Two of a toy quadcopter's four rotors turn anticlockwise seen from above, and each needs a propeller that lifts 0.33 N at about 4,800 rpm for no more than 3.7 mN·m, and survives 6,400 rpm and knocks against furniture. It stands on a 3.2 mm shaft collar, whose top is the datum: the 1.96 mm shaft ends 14.3 mm higher, has a flat 0.68 mm from its axis from 10.4 mm up, and a 1.3 mm cross hole at 12.4 mm square to that flat, for a 1.2 × 5 mm thread-forming screw with a 2.3 mm head. A motor tower rises to 6.4 mm just beside the hub, 3.3 mm from the axis, its lower roof leaves the hub a 6.3 mm hole up to 1.5 mm, the next rotor's axis is 164 mm away, a guard rim comes in to 74.9 mm radius, and a decorative cap with a 4.1 mm bore must push onto the top and pull off by hand; 200,000 a year.

Low torque at this lift calls for a large, slow disc, so I go to 135 mm, which leaves 7 mm to the guard. Polypropylene bends on a knock instead of snapping. At 6,400 rpm a 0.7 g blade pulls with about 11 N, under 1 MPa at its root.

The blade is about 20 mm wide near the root and 10 mm at the tip. Its slope falls from about 19° to 10°, because the tip moves faster through the air. It thins from 1.2 to about 0.8 mm. The hub is long, so even the low trailing edge clears the tower by about 3 mm.

The bore is D-shaped and 0.04 mm clear of the shaft's flat, so the cross hole always lines up with its 1 mm pilot. On top stands a 4.2 mm spigot, cored and slit, whose two halves spring inside the cap. The twisted blades are parted along their edges in the mould.

CAD program (FreeCAD, mm):

```python
"""Anticlockwise propeller. The top of the shaft's collar, on which it stands, is at z = 15."""

import math
import FreeCAD as App
import Part
from FreeCAD import Vector

DRAFT = 1
TUBE_TOP = 14
BUSH_PROUD = 0.2
SHAFT_D = 1.96
SHAFT_TOP = 29.3
SHAFT_COLLAR = 0.8
SHAFT_COLLAR_Z = TUBE_TOP + BUSH_PROUD
SHAFT_FLAT, SHAFT_FLAT_Z = 0.68, 25.4  # from the axis; it turns the hub until the cross holes are in line
PROP_R = 67.5
BLADE = [(7, 30.9, 0.2, 0.01, 1.5), (14, 30.3, 0.3, 0.01, 1.2), (28, 30.2, 0.27, 0.011, 1), (48, 30.1, 0.21, 0.012, 0.9), (72, 30, 0.16, 0.013, 0.8)]
BLADE_ROOT = (0, 31.3, 0, 0.01, 1.7)
BLADE_PLAN = [(4, -5), (15, -7.6), (PROP_R, -5), (PROP_R, 5.2), (36, 10.4), (14.5, 12.6), (4, 5)]  # leading edge first
HUB_Z, HUB_D, HUB_BORE, BORE_TOP = SHAFT_COLLAR_Z + SHAFT_COLLAR, 5.3, 2, SHAFT_TOP + 0.3
CROSS_Z = 27.4
CROSS_SEAT = 2.5
CROSS_PILOT = 1
SPINNER_Z = 33
SPINNER_D = 8.2
SPIGOT_D, SPIGOT_HEIGHT, SPIGOT_SLIT, SPIGOT_CORE = 4.2, 3.8, 1, 1.8  # its two halves spring, so that the spinner pulls off with 5 to 15 N
SPIGOT_DRAFT = 0.6


def through(rows, x):
    """The values at x on smooth curves through rows (x, value, ...), which never overshoot them."""
    k = max(0, min(len(rows) - 2, sum(row[0] <= x for row in rows) - 1))
    step = rows[k + 1][0] - rows[k][0]
    s, values = (x - rows[k][0]) / step, []
    for i in range(1, len(rows[0])):
        rates = [(b[i] - a[i]) / (b[0] - a[0]) for a, b in zip(rows, rows[1:])]
        slopes = [rates[0], *(2 * p * q / (p + q) if p * q > 0 else 0 for p, q in zip(rates, rates[1:])), rates[-1]]
        values.append((1 + 2 * s) * (1 - s) ** 2 * rows[k][i] + s * (1 - s) ** 2 * step * slopes[k] + s * s * (3 - 2 * s) * rows[k + 1][i] + s * s * (s - 1) * step * slopes[k + 1])
    return values


def steps(start, end, count):
    return [start + (end - start) * k / count for k in range(count + 1)]


def post(diameter, base, tip, draft=DRAFT):
    """A drafted boss or core pin along z, which has this diameter at its tip."""
    height = abs(tip - base)
    wide = diameter / 2 + height * math.tan(math.radians(draft))
    origin, direction = Vector(0, 0, base), Vector(0, 0, 1 if tip > base else -1)
    if draft:
        return Part.makeCone(wide, diameter / 2, height, origin, direction)
    return Part.makeCylinder(wide, height, origin, direction)


def slab(length, width, base, tip, draft=DRAFT, at=(0, 0)):
    """A drafted rib or block along z, which has this length and width at its tip."""
    grow = 2 * abs(tip - base) * math.tan(math.radians(draft))
    wires = []
    for z, g in ((base, grow), (tip, 0)):
        x, y = (length + g) / 2, (width + g) / 2
        corners = [(-x, -y), (x, -y), (x, y), (-x, y), (-x, -y)]
        wires.append(Part.makePolygon([Vector(at[0] + u, at[1] + v, z) for u, v in corners]))
    return Part.makeLoft(wires, True, True)


def shaft_flat(y, z):
    """What lies beyond the flat, from z upward."""
    return slab(2 * SHAFT_D, SHAFT_D, z, SHAFT_TOP + 1, 0, (0, y + SHAFT_D / 2))


def blade_curve(x, face, half):
    """Three points across the blade at x, on its top (1), middle (0) or underside (-1)."""
    rows = [(-r, z, -slope, camber, thick) for r, z, slope, camber, thick in BLADE[::-1]] + [BLADE_ROOT] + BLADE
    z, slope, camber, thick = through(rows, x)
    return [Vector(x, y, z - slope * y - camber * y * y + face * (thick if y == 0 else 0.7) / 2) for y in (-half, 0, half)]


def spline(points):
    curve = Part.BSplineCurve()
    curve.interpolate(points)
    return curve.toShape()


def line(start, end):
    return Part.LineSegment(start, end).toShape()


def blade_outline():
    """The plan of both blades at the foot of the hub, with its corners rounded."""
    points = [Vector(x, y, HUB_Z) for x, y in BLADE_PLAN + [(-x, -y) for x, y in BLADE_PLAN]]
    corners = []
    for i, point in enumerate(points):
        if abs(point.x) < 14:
            corners.append((point, None, point))
            continue
        radius = 120 if abs(abs(point.x) - 36) < 1 else 2.4
        back = (points[i - 1] - point).normalize()
        ahead = (points[(i + 1) % len(points)] - point).normalize()
        half = back.getAngle(ahead) / 2
        reach = radius / math.tan(half)
        middle = point + (back + ahead).normalize() * (radius / math.sin(half) - radius)
        corners.append((point + back * reach, middle, point + ahead * reach))
    edges = []
    for i, (start, middle, end) in enumerate(corners):
        edges.append(line(corners[i - 1][2], start))
        if middle is not None:
            edges.append(Part.Arc(start, middle, end).toShape())
    return Part.Wire(edges)


def cross_hole(length=8):
    """The spot face and pilot hole of the cross screw."""
    seat = Vector(0, CROSS_SEAT, CROSS_Z)
    return Part.makeCylinder(1.3, length, seat, Vector(0, 1, 0)).fuse(
        Part.makeCylinder(CROSS_PILOT / 2, HUB_D + 1, seat, Vector(0, -1, 0)))


def make_clockwise_propeller():
    sections = []
    for x in steps(-PROP_R - 2.5, PROP_R + 2.5, 40):
        top, under = blade_curve(x, 1, 14), blade_curve(x, -1, 14)
        sections.append(Part.Wire([spline(top), line(top[-1], under[-1]), spline(under[::-1]), line(under[0], top[0])]))
    propeller = Part.makeLoft(sections, True, False, False, 8)
    propeller = propeller.common(Part.Face(blade_outline()).extrude(Vector(0, 0, SPINNER_Z)))
    propeller = propeller.multiFuse([
        post(HUB_D, SPINNER_Z - 2, HUB_Z, 0.6),
        post(SPINNER_D + 0.4, SPINNER_Z - 2.9, SPINNER_Z, 0),
        post(SPIGOT_D, SPINNER_Z, SPINNER_Z + SPIGOT_HEIGHT, SPIGOT_DRAFT),
    ]).removeSplitter()
    spigot_rim = max(propeller.Edges, key=lambda e: e.CenterOfMass.z)
    propeller = propeller.makeChamfer(0.3, [spigot_rim])
    # A D-shaped bore for the shaft, and the cored and slit spigot
    bore = post(HUB_BORE, HUB_Z, BORE_TOP, 0).cut(shaft_flat(SHAFT_FLAT + 0.04, SHAFT_FLAT_Z + 0.3))
    propeller = propeller.cut(bore)
    propeller = propeller.cut(post(SPIGOT_CORE, SPINNER_Z + SPIGOT_HEIGHT, BORE_TOP, 0.6))
    propeller = propeller.cut(slab(SPIGOT_D + 1, SPIGOT_SLIT, SPINNER_Z + SPIGOT_HEIGHT, SPINNER_Z)).removeSplitter()
    foot = [e for e in propeller.Edges if e.CenterOfMass.z < HUB_Z + 0.01]
    propeller = propeller.makeChamfer(0.3, [min(foot, key=lambda e: e.Length)])
    return propeller.cut(cross_hole(2))


other_hand = make_clockwise_propeller()
result = other_hand.mirror(Vector(0, 0, 0), Vector(1, 0, 0))
Part.show(result)
```
